- Fixes a steel needle tube in a plastic hub and seals round it. Heights are from the hub's flat front face, minus towards the syringe.
- Tube: 0.8 mm across, matt and dry, from -6.5 to +26.5. Its rear end must stay open, and at least 22.5 mm must stay bare at the point.
- Hub: plasma-treated polypropylene, front face 2.9 across.
- Its mouth narrows from 1.9 at the face to 1.2 at -0.8, and on to 0.84 across the splines at -1.2.
- Its well narrows from 1.2 at -0.8 to 1.07 at -4.5. It has three splines, 0.32 wide at the rear, and six rings 0.025 high, 0.5 apart from -3.9.
- Behind it a funnel widens from 1.3 at -4.5 to 3.5 at -7.4.
- Until the glue is cured, the hub sits nose up on a carrier's pin, which closes the funnel at -5.8. A recess in the pin's tip holds the tube's rear end and covers its bore.
- Forces: 44 N towards the point, 6 N back, 3 bar of liquid from the funnel.
- Touches injected drugs; 5 to 40 °C.
- Yearly need: 100 million.

Polypropylene is a doubtful surface for glue even when treated, so the plug has to hold by its shape as well. A heat-cured epoxy paste, approved for drug contact, is pressed in from the front and cured in place.

It fills the well and runs on into the funnel as a head, 1.3 mm deep and 2.29 across. That can't pass the 1.07 mm well: with no bond to the hub, 44 N bears on about 3.2 mm² at 14 MPa. The head stops at -5.8, which leaves the tube's open end 0.7 mm clear of the paste.

In front, a cone covers the whole 2.9 mm face, so it takes the push. It is 1.6 mm high and blends into the tube with a 1 mm radius, supporting it against kinking. A film 0.03 mm thick runs 2 mm further, which still leaves 22.9 mm bare.

Over its 9.4 mm the plug grips 23.6 mm² of steel, so the pull makes 1.9 MPa there on average, or up to 13 MPa inside the head if the hub's bond fails.

CAD program (CadQuery, mm):

```python
"""Epoxy plug. Heights are from the hub's rear face; its front face, the brief's zero, is at 18."""

from math import radians, tan
import cadquery as cq

NOSE_D = 2.9
HUB_L = 18
CHAMBER_TOP_D, CHAMBER_TOP = 3.5, 10.6
FUNNEL_D, FUNNEL_TOP = 1.3, 13.5  # opens into the glue well
GUIDE_D = 0.84  # between the splines; takes a tube of 0.80 to 0.83
WELL_D, WELL_DRAFT, MOUTH_D, MOUTH_DEPTH = 1.2, 1, 1.9, 0.8  # glue well
SPLINE_COUNT, SPLINE_W, SPLINE_DRAFT = 3, 0.32, 0.5  # centre the tube in the well
RING_COUNT, RING_START, RING_PITCH, RING_R, RING_H = 6, 14.1, 0.5, 0.15, 0.025  # key the plug in
TUBE_D, TUBE_L = 0.8, 33  # 21G, ISO 9626
CONE_H, CONE_BLEND_R, FILM_H, FILM_T = 1.6, 1, 2, 0.03
HEAD_Z = 12.2  # the carrier's pin stops the paste here in the funnel: a head that can't pull through the neck
WELL_TOP = HUB_L - MOUTH_DEPTH
SPLINE_TOP = HUB_L - MOUTH_DEPTH * (MOUTH_D - GUIDE_D) / (MOUTH_D - WELL_D)  # the mouth's flare runs on down to here


def turned(points):
    """A half section, in radius and height, turned about the Z axis."""
    return cq.Workplane("XZ").polyline(points).close().revolve(360, (0, 0, 0), (0, 1, 0))


def well_radius(z):
    return WELL_D / 2 - (WELL_TOP - z) * tan(radians(WELL_DRAFT))


def glue_well():
    """The room in the neck: ringed channels between the splines, the tube's bore and its flared mouth."""
    heights = [RING_START + i * RING_PITCH for i in range(RING_COUNT)]
    rings = (
        cq.Workplane("XZ")
        .pushPoints([(well_radius(z) - RING_H + RING_R, z) for z in heights])
        .circle(RING_R)
        .revolve(360, (0, 0, 0), (0, 1, 0))
    )
    splines = (
        cq.Workplane("XY", origin=(0, 0, FUNNEL_TOP))
        .polarArray(WELL_D / 2, 180 / SPLINE_COUNT, 360, SPLINE_COUNT)
        .rect(WELL_D / 2, SPLINE_W)
        .extrude(HUB_L - FUNNEL_TOP, taper=SPLINE_DRAFT)
    )
    bore = turned([(0, FUNNEL_TOP), (GUIDE_D / 2, FUNNEL_TOP), (GUIDE_D / 2, SPLINE_TOP), (MOUTH_D / 2, HUB_L), (0, HUB_L)])
    return (
        turned([(0, FUNNEL_TOP), (well_radius(FUNNEL_TOP), FUNNEL_TOP), (well_radius(HUB_L), HUB_L), (0, HUB_L)])
        .cut(rings)
        .cut(splines)
        .union(bore)
    )


film_r, cone_top = TUBE_D / 2 + FILM_T, HUB_L + CONE_H
funnel_slope = (CHAMBER_TOP_D - FUNNEL_D) / 2 / (FUNNEL_TOP - CHAMBER_TOP)
head_r = FUNNEL_D / 2 + (FUNNEL_TOP - HEAD_Z) * funnel_slope

# A cone on the hub's nose runs out in a film along the tube
cone = turned(
    [(0, HUB_L), (NOSE_D / 2, HUB_L), (film_r, cone_top), (film_r, cone_top + FILM_H), (0, cone_top + FILM_H)]
).edges(cq.selectors.NearestToPointSelector((0, 0, cone_top))).fillet(CONE_BLEND_R)

# The head fills the tip of the funnel
head = turned([(0, HEAD_Z), (head_r, HEAD_Z), (FUNNEL_D / 2, FUNNEL_TOP), (0, FUNNEL_TOP)])

# The stem fills the well between them
plug = glue_well().union(head).union(cone)

tube = cq.Workplane("XY").circle(TUBE_D / 2).extrude(TUBE_L)
result = plug.cut(tube)
```
